Inside a winch's drum, two facing cams set the load brake: turning one against the other pushes them apart. We need the one that is fixed to the spindle, 10,000 a year. The spindle is 15.875 mm across with a flat 6 mm from its centre, and a clip behind the cam takes the thrust. The other cam has two right-hand ramps of 12 mm lead. With the brake set, the flats from which the ramps rise are 5.67 mm apart; 30 degrees further back, the cams must bottom on each other. A driving cup of 37 mm bore surrounds both, with two opposite lugs, 40 degrees wide, reaching in to 28.8 across. It must have 100 degrees of free travel before it drives this cam with 12 N m. Thrust reaches 2.5 kN. The ramps are greased and get hot.

Backing off by 30 degrees closes the gap by 12 x 30 / 360 = 1 mm, to 4.67. The ramps must be that high to bottom there, and at 12 mm lead they are 140 degrees long. Two of them, opposite each other, keep the thrust central. With the brake set they still overlap over 110 degrees, which makes about 10 MPa at 2.5 kN.

The body is 28 across, to turn inside the lugs, on a base 9 thick. Two dogs reach out to 36 across, inside the cup. In each half turn the lug takes 40 degrees and the free travel 100, so a dog has 40 left. Each takes 12 N m / 16 mm / 2 = 375 N.

The bore is 16 with a flat at 6.1, which slides over the spindle and turns with it. Helical ramps and dogs would be slow to mill, so it is investment-cast in 42CrMo4, with no undercuts. Casting holds a 16 mm bore only to about 0.15 mm either way, and the play on the spindle is 16 - 15.875 = 0.125 mm. So the bore and its flat are cast 0.3 mm small all round and broached to the size drawn.

CAD program (FreeCAD, mm):

```python
"""Keyed cam."""

import math

import FreeCAD as App
import Part
from FreeCAD import Vector

CAM_D = 28
CAM_BASE = 9
CAM_LEAD = 12
RAMP = 140
DOG_D = 36
DOG = 40
SPINDLE_FLAT = 6
SPINDLE_BORE = 16


def polar(r, angle):
    return Vector(r * math.cos(math.radians(angle)), r * math.sin(math.radians(angle)), 0)


def sector(d, start, angle):
    """A slice of a circle."""
    a = polar(d / 2, start)
    b = polar(d / 2, start + angle)
    arc = Part.Arc(a, polar(d / 2, start + angle / 2), b)
    return Part.Face(
        Part.Wire(
            [
                Part.makeLine(Vector(0, 0, 0), a),
                arc.toShape(),
                Part.makeLine(b, Vector(0, 0, 0)),
            ]
        )
    )


def d_bore():
    flat = SPINDLE_FLAT + 0.1
    half = math.sqrt((SPINDLE_BORE / 2) ** 2 - flat**2)
    a = Vector(-half, flat, 0)
    b = Vector(half, flat, 0)
    arc = Part.Arc(a, Vector(0, -SPINDLE_BORE / 2, 0), b)
    return Part.Face(Part.Wire([arc.toShape(), Part.makeLine(b, a)]))


def cam():
    """Two right-hand ramps on a base with two dogs."""
    rise = CAM_LEAD * RAMP / 360
    helix = Part.Wire(Part.makeHelix(CAM_LEAD, rise, CAM_D / 2).Edges)
    x0 = SPINDLE_FLAT - 1
    x1 = x0 + CAM_D / 2
    profile = Part.makePolygon(
        [
            Vector(x0, 0, 1),
            Vector(x1, 0, 1),
            Vector(x1, 0, CAM_BASE),
            Vector(x0, 0, CAM_BASE),
            Vector(x0, 0, 1),
        ]
    )
    ramp = helix.makePipeShell([profile], True, True)
    # base and ramps are oversize, then trimmed to the cam diameter together
    part = Part.makeCylinder(CAM_D, CAM_BASE)
    for k in (0, 180):
        part = part.fuse(ramp.rotated(Vector(0, 0, 0), Vector(0, 0, 1), k))
    part = part.common(Part.makeCylinder(CAM_D / 2, CAM_BASE + rise + 1))
    for k in (0, 180):
        dog = sector(DOG_D, (RAMP - DOG) / 2 + k, DOG)
        part = part.fuse(dog.extrude(Vector(0, 0, CAM_BASE)))
    return part


result = cam().cut(d_bore().extrude(Vector(0, 0, 3 * CAM_BASE))).removeSplitter()
Part.show(result)
```
